- Joins the left and right landing legs of a drone under its 2 mm bottom plate, so that the plate carries no bending from them.
- Datum: centre of the contact face with the plate; x sideways.
- Plate: 3.2 mm holes at (±19.5, ±8.5).
- Legs: four struts, two against the front face and two against the rear; the gap between front and rear struts is 25 mm. Each has two round spigots, 6.9 mm across and 1.5 mm high, with 4.2 mm holes, at x = 7 and 32 (mirrored on the other side), 7 and 9 mm below the plate. M4 screws reach 7.5 mm past the strut's flat face.
- Hard landing: 40 N upward on each side, 99 mm from the centre.
- Room below the plate: 30 mm.
- Outdoors; 600 a year.

The struts leave a 25 mm gap, and 25 × 15 mm flat bar fills it without milling the faces. I saw it to 76 mm, which leaves 2.5 mm beyond the outer recesses. The material is 6061-T6, because screws thread straight into it from three sides.

The spigots sit in recesses 7 mm across and 1.7 mm deep. They take the sideways load of the leg's moment, and the M4 screws only clamp. The two spigots are 25 mm apart, which gives that moment its lever.

A window of 64 × 10 mm through the middle removes about 25 g. It leaves two rails 7.5 mm wide and 15 mm high. Between the plate's screws the moment is 40 × (99 − 19.5) = 3.2 N m, and on 562 mm³ that is about 6 MPa, or about 8 MPa where the plate's screws thread into the rails. Stress is no issue; thread length is what keeps the rails this thick. The inner M4 holes have 5.8 mm of thread before the window; the outer ones lie at its ends and have more. Four M3 holes, threaded 7 mm deep, hold the beam to the plate.

CAD program (CadQuery, mm):

```python
"""Leg beam. Ties the left leg to the right, so that the plate bears no moment from them.
The origin is the middle of the block, 7.5 mm below the contact face with the plate; z points up."""

import math
import cadquery as cq

ARM_Z = 146
PLATE_T, CRADLE_H = 2, 17
DECK_H = CRADLE_H + PLATE_T
SKID_X = 99
CAP_D = 14
SKID_Z = CAP_D / 2
STRUT_Y = (-32, 0)
STRUT_T = 7
STRUT_RISE = 19
STRUT_R = 62
STRUT_BEND = 45
ROOT_R = 15
ROOT_DROP = 7
EYE_X = 7
EYE_ANGLE = 30
BEAM_L, BEAM_T, BEAM_WINDOW, BEAM_SCREW, BEAM_TAP, BEAM_RECESS_D, BEAM_RECESS = 76, 15, (64, 10, 4), (19.5, 8.5), 7, 7, 1.7
BEAM_W, BEAM_Y = STRUT_Y[1] - STRUT_Y[0] - STRUT_T, sum(STRUT_Y) / 2


def polar(r, angle):
    return r * math.cos(math.radians(angle)), r * math.sin(math.radians(angle))


def both_sides(*points):
    return [(side * x, y) for x, y in points for side in (1, -1)]


def strut_path():
    """The strut's knee and the centre of its root's bend, from the skid's axis: x outward, y up."""
    knee = (polar(STRUT_R, STRUT_BEND)[0] - STRUT_R, STRUT_RISE + polar(STRUT_R, STRUT_BEND)[1])
    level, (out, up) = ARM_Z - DECK_H - ROOT_DROP - ROOT_R - SKID_Z, polar(ROOT_R, STRUT_BEND)
    return knee, (knee[0] - (level + up - knee[1]) * math.tan(math.radians(STRUT_BEND)) - out, level)


def strut_eyes():
    (x, y), (out, up) = strut_path()[1], polar(ROOT_R, 90 - EYE_ANGLE)
    return [(EYE_X - SKID_X, y + ROOT_R), (x + out, y + up)]


BEAM_HOLES = both_sides((BEAM_SCREW[0], BEAM_Y - BEAM_SCREW[1]), (BEAM_SCREW[0], BEAM_Y + BEAM_SCREW[1]))
BEAM_H = -DECK_H - BEAM_T / 2
STRUT_SCREWS = [(side * (SKID_X + x), SKID_Z + y - ARM_Z - BEAM_H) for side in (1, -1) for x, y in strut_eyes()]  # x and z on the beam

top, tapped = BEAM_T / 2, [(x, y - BEAM_Y) for x, y in BEAM_HOLES]
length, width, corner_r = BEAM_WINDOW
window = cq.Workplane("XY").box(length, width, BEAM_T).edges("|Z").fillet(corner_r)
beam = cq.Workplane("XY").box(BEAM_L, BEAM_W, BEAM_T).cut(window)

for d, depth in ((3, BEAM_TAP), (2.5, BEAM_TAP + 2)):
    beam = beam.cut(cq.Workplane("XY", origin=(0, 0, top)).pushPoints(tapped).circle(d / 2).extrude(-depth))

screws = cq.Workplane("XZ").pushPoints(STRUT_SCREWS).circle(2).extrude(BEAM_W / 2, both=True)
recesses = (
    cq.Workplane("XZ", origin=(0, BEAM_W / 2, 0))
    .pushPoints(STRUT_SCREWS)
    .circle(BEAM_RECESS_D / 2)
    .extrude(BEAM_RECESS)
)
beam = beam.cut(screws).cut(recesses).cut(recesses.mirror("XZ"))

result = beam
```
